A tilt servo stands on the floor of a drone's arm, held by one bracket at its front and an identical one at its rear.

Datum: the servo's end face and its underside.
- The end face has four M2.5 threads, 6 mm either side of the middle, 7 and 17 mm above the underside.
- The floor lies 5 mm below the underside. Its two holes for M3 screws, reached only from below, are 8 mm in from the end face and 10 mm apart.
- Two ribs on the floor, 21.4 mm apart, locate the bracket sideways.
- A disc turns in front of the servo; stay less than 24 mm above the underside.
- Load: 90 N pulling the servo off the floor.

The yearly need is 96.

An angle does the job: one leg on the servo's face, the other tucked under the servo. It is laser-cut from 2 mm 5052, which bends without cracking at an inside radius of 2 mm.

The pull acts about 9 mm from the floor screws, so the bending moment is 90 x 9 = 810 N mm. Across the two screw holes 12.5 mm of width is left, which gives about 97 MPa, half the yield strength. In 1 mm sheet it would be four times as much.

Only 3 mm is left between foot and servo, too little to get a spanner on a loose nut. The foot therefore has two holes for clinch nuts 1.5 mm high, and the screws come from below. The holes are 4.25 mm, +0.08/-0: the shank of a standard M3 clinch nut measures up to 4.22 mm, so a 4.2 mm hole would be up to 0.02 mm too small to let it in.

At 21 mm wide the bracket drops between the ribs with 0.2 mm of play a side. The upright ends 22 mm above the servo's underside, below the disc. The four servo holes are 2.9 mm, and free corners are rounded to 3 mm.

The part in OpenSCAD (millimetres):

```openscad
/*
Servo bracket. An angle that lies on the servo's front face; a second one, turned round, lies on its rear face.

The servo's front face lies at x = -65 and looks to +x; its underside is at z = -36, and the arm's floor at z = -41.
*/

$fn = 96;

eps = 0.1;

GAP = 0.2;  // play all round a servo screw in its hole
CORNER_R = 3;
SERVO_FRONT = -65;
SERVO_L = 46;
SERVO_MID = SERVO_FRONT - SERVO_L / 2;
SERVO_SCREW_D = 2.5;
SERVO_SCREW_Y = 6;
SERVO_SCREW_ZS = [-19, -29];
BRACKET_T = 2;
BRACKET_W = 21;
BRACKET_BEND_R = 2;
BRACKET_TOP = -14;
BRACKET_BASE = -41;
BRACKET_FOOT = 18;
CLINCH_X = 15;
CLINCH_Y = 5;
CLINCH_HOLE = 4.25;  // M3 self-clinching nut, +0.08/-0; the nut's shank measures up to 4.22

CLINCH_SPOTS = [for (j = [1, -1]) [SERVO_MID + CLINCH_X, j * CLINCH_Y]];
SERVO_SPOTS = [for (z = SERVO_SCREW_ZS, y = [SERVO_SCREW_Y, -SERVO_SCREW_Y]) [y, z]];

// One face of the angle, seen from the side, with all that lies behind it; the ends run long
module side(grow) {
    r = BRACKET_BEND_R + grow;
    w = BRACKET_FOOT + BRACKET_T + eps;
    h = BRACKET_TOP - BRACKET_BASE + eps;
    translate([SERVO_FRONT + grow, BRACKET_BASE + BRACKET_T - grow])
        hull() {
            translate([-r, r]) circle(r);
            polygon([[-w, 0], [-w, h], [0, h]]);
        }
}

// A strip as wide as the bracket, from x = 0 to length, with round corners at x = 0
module strip(length) {
    hull() {
        for (j = [1, -1])
            translate([CORNER_R, j * (BRACKET_W / 2 - CORNER_R)]) circle(CORNER_R);
        translate([CORNER_R, -BRACKET_W / 2]) square([length - CORNER_R, BRACKET_W]);
    }
}

module angle() {
    intersection() {
        rotate([90, 0, 0])
            linear_extrude(BRACKET_W + 2 * eps, center = true)
                difference() {
                    side(BRACKET_T);
                    side(0);
                }
        // outline of the foot, from above
        translate([SERVO_FRONT - BRACKET_FOOT, 0, BRACKET_BASE - eps])
            linear_extrude(BRACKET_TOP - BRACKET_BASE + 2 * eps)
                strip(BRACKET_FOOT + BRACKET_T + eps);
        // outline of the upright, from the front
        translate([SERVO_FRONT - BRACKET_FOOT - eps, 0, BRACKET_TOP])
            rotate([0, 90, 0])
                linear_extrude(BRACKET_FOOT + BRACKET_T + 2 * eps)
                    strip(BRACKET_TOP - BRACKET_BASE + eps);
    }
}

difference() {
    angle();
    for (p = CLINCH_SPOTS)
        translate([p[0], p[1], BRACKET_BASE - eps])
            cylinder(d = CLINCH_HOLE, h = BRACKET_T + 2 * eps);
    for (p = SERVO_SPOTS)
        translate([SERVO_FRONT - eps, p[0], p[1]])
            rotate([0, 90, 0])
                cylinder(r = SERVO_SCREW_D / 2 + GAP, h = BRACKET_T + 2 * eps);
}
```
